Each gripper has two of these sliding jaws; we need 1,200 a year. Datum: X from the gripper's centre plane, Y = 0 on the finger's inner face, Z = 0 on the guide's front face, positive toward the fingertips.

The jaw slides along Y, 4.7 mm, in a greased way from x = 5 to 15, 20 mm deep and 48 mm long. A 3 mm keeper closes the way's front; its window spans x = ±10.5. A 4 mm pin at y = 4, z = −16 reaches across the centre and drives the jaw.

The finger is 10 mm wide and 5 mm thick, centred on x = 0, from z = 5 up. It has M3 threads at z = 13 and 20 and 3 mm dowel holes at 8 and 25. It grips at z = 72 with about 55 N, and at most 168 N.

A switch of 1.5 mm range, 0.5 mm off the outer flank at z = −14, faces y = 2 when shut and −2.7 when open. It must tell the two apart.

The grip acts 82 mm from the slide's middle and tries to tip it, so the slide takes nearly the whole way: 44 mm long, 9.92 mm wide and 19.92 mm high. The pin drives it only 6 mm off its middle height, so it does not jam.

A tongue, 15 × 7 mm, rises through the keeper's window and reaches over to the centre plane, where it backs the finger. It carries two screw holes and two dowel holes.

The weakest place is the neck between slide and tongue, about 5 × 7 mm. At 55 N it sees 55 × 72 / 40.5 = 98 MPa in bending, and at 168 N about 300 MPa. That rules out soft steel, so the jaw is milled from 42CrMo4.

A dimple in the flank, 6.5 mm across and 4 mm deep, faces the switch when the jaw is open. Metal is then 4.5 mm away, three times its range.

The part in OpenSCAD (millimetres):

```openscad
/* Jaw. */

$fn = 96;
eps = 0.01;

CLEAR_M3 = 3.4;
SLIP = 0.04;
PIN_PRESS = 0.02;
CLOCK_D = 3;
GUIDE_TO = 96;
SENSOR_AT = [-3.5, 82];
STROKE = 10;
WEDGE_ANGLE = 25;
RIB_W = 10;
JAW_W = 10;
JAW_L = 44;
JAW_T = 20;
PIN_D = 4;
PIN_Z = 80;
PIN_IN = 4;
SHUT_GAP = 3;
TONGUE_TO = 124;
TONGUE_W = 15;
TONGUE_T = 7;
TONGUE_LIFT = 0.3;
DIMPLE = [6.5, 4];  // diameter, depth: leaves three times the switch's range free of metal before its face
FINGER_W = 10;
FINGER_T = 5;
FINGER_SCREWS = [109, 116];
FINGER_PINS = [104, 121];

JAW_STROKE = STROKE * tan(WEDGE_ANGLE);
JAW_OUTSIDE = RIB_W / 2 + JAW_W;
JAW_Z = [GUIDE_TO - JAW_T + SLIP, GUIDE_TO - SLIP];

module rounded(x, y, width, height, r) {
    offset(r = r) offset(delta = -r)
        translate([x, y]) square([width, height], center = true);
}

module prism(z0, z1) {
    translate([0, 0, z0]) linear_extrude(z1 - z0) children();
}

// A hole along -x from the jaw's outer face.
module hole_x(y, z, d, depth) {
    translate([JAW_OUTSIDE - SLIP + eps, y, z])
        rotate([0, -90, 0]) cylinder(d = d, h = depth + eps);
}

// A hole along y, through the tongue.
module hole_y(z, d) {
    translate([0, FINGER_T + TONGUE_T + eps, z])
        rotate([90, 0, 0]) cylinder(d = d, h = TONGUE_T + 2 * eps);
}

// At half stroke it lies in the middle of its groove.
module jaw_slide() {
    rounded(JAW_OUTSIDE - JAW_W / 2, -(SHUT_GAP + JAW_STROKE) / 2, JAW_W - 2 * SLIP, JAW_L, 2);
}

module jaw_tongue() {
    rounded((TONGUE_W - FINGER_W) / 2, FINGER_T + TONGUE_T / 2, TONGUE_W, TONGUE_T, 1);
}

// Its finger's inner face is y = 0; the guide's front face, the brief's Z = 0, is z = 96 here (GUIDE_TO).
module jaw() {
    difference() {
        union() {
            prism(JAW_Z[0], JAW_Z[1]) jaw_slide();
            prism(JAW_Z[1] - eps, GUIDE_TO + TONGUE_LIFT + eps)
                intersection() {
                    jaw_slide();
                    jaw_tongue();
                }
            prism(GUIDE_TO + TONGUE_LIFT, TONGUE_TO) jaw_tongue();
        }
        hole_x(PIN_IN, PIN_Z, PIN_D - PIN_PRESS, JAW_W);
        hole_x(-SENSOR_AT[0] - SHUT_GAP / 2 - JAW_STROKE, SENSOR_AT[1], DIMPLE[0], DIMPLE[1]);
        for (z = FINGER_SCREWS) hole_y(z, CLEAR_M3);
        for (z = FINGER_PINS) hole_y(z, CLOCK_D);
    }
}

jaw();
```
